- Sits inside the arbor of an annular cutter. It pushes out the slug at breakthrough, and shuts off the cutting oil between cuts.
- Heights in mm from the top of its seat, a flat ring with a 10 mm hole.
- Runs in a blind bore 12.5 in diameter that ends at 95.
- An 8 mm pilot pin comes up through the seat and lifts it. The lift must end at 68.
- A coil spring, 12 outside and 10.2 inside, lies above it and presses it down; it must not be crushed solid.
- Oil enters the bore through a 3 mm cross hole at 3.7.
- Turns with the spindle, up to 540 rpm.
- 2,000 a year.

This is a valve and a pusher in one, so it gets a head to seal and a stem to stop it.

The head is 12 mm across, 0.25 mm clear of the bore on each side, and 4 mm high. That height alone would not stop it tipping, for with its chamfers it is only 12.4 mm from corner to corner, less than the bore. The stem keeps it upright: between the spring's coils it can lean by about 3° at most. A 0.4 mm chamfer leaves a flat 11.2 mm wide, which covers the 10 mm hole by 0.6 mm all round. The spring presses on the head's upper face.

The stem is 8.5 mm thick and runs inside the spring with 0.85 mm to spare. The total length is 27 mm, because 95 − 68 = 27: the stem meets the end of the bore just as the lift ends. At that point the spring still has 23 mm of room.

It is a plain turned piece, made from bar in free-cutting steel and zinc plated against rust.

CAD program (FreeCAD, mm):

```python
"""Ejector."""

import FreeCAD as App
import Part
from FreeCAD import Vector

WELDON_DEEP = 30
EJECTOR_D = 12
EJECTOR_TOP = 125
EJECTOR_TRAVEL = 68

EJECTOR_L = EJECTOR_TOP - WELDON_DEEP - EJECTOR_TRAVEL

head = Part.makeCylinder(EJECTOR_D / 2, 4)
head = head.makeChamfer(0.4, [e for e in head.Edges if isinstance(e.Curve, Part.Circle)])

pin = Part.makeCylinder(8.5 / 2, EJECTOR_L - 4, Vector(0, 0, 4))
pin = pin.makeChamfer(0.4, [e for e in pin.Edges if e.CenterOfMass.z > EJECTOR_L - 0.1])

result = head.fuse(pin).removeSplitter()
Part.show(result)
```
